The white target of a lamp test station stands on a post, and this is the piece between the post and the station's base plate.

Datum: the middle of four M6 threads in the base plate, with x toward the robot.

- Base plate threads: x ±74, y ±52 mm. The plate is flat, and the post is bolted on from above.
- Two upright post plates, each 15 mm thick, stand on the piece from x −44 to +46, with their middles at y ±45.5.
- Each upright has two M6 threads in its lower edge, at x −28 and +30.
- Load: a hand pulls the target's end with 200 N along x, 289 mm above the base plate and 260 mm to the side.
- The uprights are joined to this piece before it goes on the station.
- Fifty a year, used indoors in a dark room.

Pulled at its end, the target also twists the post. The nearer upright takes 200 × 305.5 / 91 = 670 N, and the other pushes back. I make the foot a flat plate of 188 × 140 × 15 mm, milled from 6061-T6. It reaches past the uprights at both ends, so a key gets straight down to the four base screws.

Tipping about the front edge, the rear base screw on that side takes about 1.2 kN. The upright is shorter, and its rear screw takes 2.4 kN. Both are well within an M6.

The screws come from opposite sides. Those to the base plate are sunk from above, and those to the uprights from below. Each counterbore is 7 mm deep and leaves 8 mm under the head. A 6 mm head then lies 1 mm below the surface, so the foot sits flat. Black anodising suits the dark room.

CAD program (CadQuery, mm):

```python
"""Post foot. The origin lies 294 mm toward the robot from the middle of the four base plate threads; z = 0 is the top of the base plate."""

import cadquery as cq


def grid(us, vs):
    return [(u, v) for u in us for v in vs]


def both(size):
    return -size, size


CLEARANCE = {6: 6.6}
COUNTERBORE = {6: 11}
POST_THICK, POST_HALF = 15, 53
POST_FOOT_SCREWS = grid((-368, -220), both(52))
POST_SIDE_SCREWS = grid((-322, -264), both(POST_HALF - POST_THICK / 2))
POST_GRIP = 8  # under the heads of the sunk M6 screws

TOP = cq.Plane(origin=(0, 0, POST_THICK), xDir=(1, 0, 0), normal=(0, 0, 1))
BOTTOM = cq.Plane(origin=(0, 0, 0), xDir=(1, 0, 0), normal=(0, 0, -1))

stock = (
    cq.Workplane("XY")
    .center((-387 - 199) / 2, 0)
    .rect(387 - 199, 2 * 70)
    .extrude(POST_THICK)
    .edges("|Z")
    .fillet(1)
)

result = (
    stock
    .copyWorkplane(cq.Workplane(TOP))
    .pushPoints(POST_FOOT_SCREWS)
    .cboreHole(CLEARANCE[6], COUNTERBORE[6], POST_THICK - POST_GRIP)
    .copyWorkplane(cq.Workplane(BOTTOM))
    .pushPoints(POST_SIDE_SCREWS)
    .cboreHole(CLEARANCE[6], COUNTERBORE[6], POST_THICK - POST_GRIP)
)
```
